The left front corner of a robot's base needs a lower cover round a steered wheel. From the base's middle on the floor (x left, y to the tail), the outline is x = 300, y = −340 with a 35 mm corner radius; the wheel turns about (245, −285), sweeping 74 mm in radius up to z = 140 below a 100 mm crown that ends at 191; M4 threads wait in a deck with its top at z = 208, at (185, −326) and (286, −226), and in a floor plate at z = 62, at (286, −60). Neighbouring covers begin at x = 169 (above z = 197 the front one's edge reaches 169.3), at y = −39 and above a line from z = 271 at x = 169 over 307 between x = 206 and y = −224 to 152 at y = −63 and 153 at y = −39; a lamp 13 mm high wraps the corner at z = 289, from x = 241 to y = −276. Feet and totes will knock it; 50 a year.

Everything in front of y = −185 and below z = 197 stays open, so the wheel can turn freely. A wall closes the back of this space, 26 mm from the wheel's sweep. The deck just above closes it at the top, so the skirt needs no roof there.

The skirt is a 3 mm wall that ends 50 mm above the floor and 0.3 mm short of its seams at the tail and the top. At the front that isn't enough: an edge at x = 169.3 would touch the front cover, which ends just there, and paint would make them clash. So this edge lies at x = 169.9, which gives the same 0.6 mm gap as at the tail. Three lugs, 6 mm thick, lie on deck and floor plate, and their screws go in from above.

The lamp's window runs round the corner with 0.4 mm of play all round, which the lamp's glue fills. With only 0.1 mm the lamp might not go in: powder printing strays by about 0.3 mm and paint adds up to 0.1 mm on each edge.

Sheet metal can't easily form the rounded corner, lugs and wheel wall in one piece, and a mould won't pay for 50 a year. It is printed in PA12 powder, which is tough enough for kicks, then smoothed and painted.

The model, in OpenSCAD:

```openscad
// Corner skirt left.

$fn = 96;

eps = 0.01;
SEAM = 0.3;  // half the gap between two covers
CLEARANCE_4 = 4.5;
BASE_PLAN = [[-300, -340], [300, -340], [300, 120], [235, 340], [-235, 340], [-300, 120]];
BASE_CORNER = 35;
BASE_WALL = 3;
SKIRT_Z = 50;
EAVES_Z = 382;
ARCH_X = 169;
ARCH_Y = -185;
ARCH_Z = 197;
FRONT_LINE = [[140, 243], [206, 307]];  // x, z where hood and skirt meet
SIDE_LINE = [[-224, 307], [-63, 152], [120, 162]];  // y, z
COVER_SPLIT_Y = -39;  // the covers are printed in sections
LAMP_Z = 289;
LAMP_H = 13;
LAMP_X = 241;
LAMP_Y = -276;
FLOOR_Z = 56;  // chassis
FLOOR_T = 6;
DECK_Z = 200;
DECK_T = 8;
LUG_T = 6;
DECK_LUGS = [[185, -326, -90], [286, -226, 0]];  // x, y, direction of the nearest wall; the skirts are screwed on from above
FLOOR_LUGS = [[286, -60, 0]];

module block(xs, ys, zs) {
    translate([xs[0], ys[0], zs[0]])
        cube([xs[1] - xs[0], ys[1] - ys[0], zs[1] - zs[0]]);
}

module plan(d) {
    offset(r = BASE_CORNER - d) offset(delta = -BASE_CORNER) polygon(BASE_PLAN);
}

// The outside of the base; with a wall, the room inside.
module base_body(wall) {
    difference() {
        translate([0, 0, SKIRT_Z - wall])
            linear_extrude(EAVES_Z - SKIRT_Z + wall) plan(wall);
        block([ARCH_X - wall, 320], [-360, ARCH_Y + wall], [0, ARCH_Z - 0.01 * wall]);
    }
}

// All that lies below the line between skirt and hood.
module skirt_zone(grow) {
    up = [0, grow];
    difference() {
        rotate([90, 0, 90]) linear_extrude(320)
            polygon([
                [-360, 0], [360, 0], [360, SIDE_LINE[2][1] + grow],
                SIDE_LINE[2] + up, SIDE_LINE[1] + up, SIDE_LINE[0] + up,
                [-360, FRONT_LINE[1][1] + grow]
            ]);
        translate([0, -280, 0]) rotate([90, 0, 0]) linear_extrude(80)
            polygon([
                [0, FRONT_LINE[0][1] + grow], FRONT_LINE[0] + up, FRONT_LINE[1] + up,
                [FRONT_LINE[1][0], 320], [0, 320]
            ]);
    }
}

// Places children at the tops of the skirt's lugs; x points to the nearest wall.
module skirt_lugs() {
    for (p = DECK_LUGS)
        translate([p[0], p[1], DECK_Z + DECK_T + LUG_T]) rotate(p[2]) children();
    for (p = FLOOR_LUGS)
        translate([p[0], p[1], FLOOR_Z + FLOOR_T + LUG_T]) rotate(p[2]) children();
}

// One section of the skirt, with lugs that sit on the floor plate or the middle deck.
module base_cover(xs, ys) {
    difference() {
        intersection() {
            base_body(0);
            block([xs[0] + SEAM, xs[1] - SEAM], [ys[0] + SEAM, ys[1] - SEAM], [0, 500]);
            skirt_zone(-SEAM);
        }
        difference() {
            base_body(BASE_WALL);
            skirt_lugs() translate([-7, -8, -LUG_T]) cube([32, 16, LUG_T]);
        }
        skirt_lugs()
            translate([0, 0, -LUG_T - eps]) cylinder(d = CLEARANCE_4, h = LUG_T + 2 * eps);
    }
}

module slot(length, height) {
    hull()
        for (s = [-1, 1])
            translate([s * (length - height) / 2, 0]) circle(d = height);
}

module lamp_window(grow) {
    intersection() {
        translate([LAMP_X + 50, -260, LAMP_Z]) rotate([90, 0, 0])
            linear_extrude(100) slot(100 + 2 * grow, LAMP_H + 2 * grow);
        translate([0, LAMP_Y - 50, LAMP_Z]) rotate([90, 0, 90])
            linear_extrude(360) slot(100 + 2 * grow, LAMP_H + 2 * grow + 0.02);
    }
}

module corner_skirt_left() {
    difference() {
        base_cover([ARCH_X + 2 * SEAM, 320], [-360, COVER_SPLIT_Y]);  // the front cover ends at ARCH_X + SEAM
        lamp_window(0.4);  // 0.3 for the printer's scatter, 0.1 for paint
    }
}

corner_skirt_left();
```
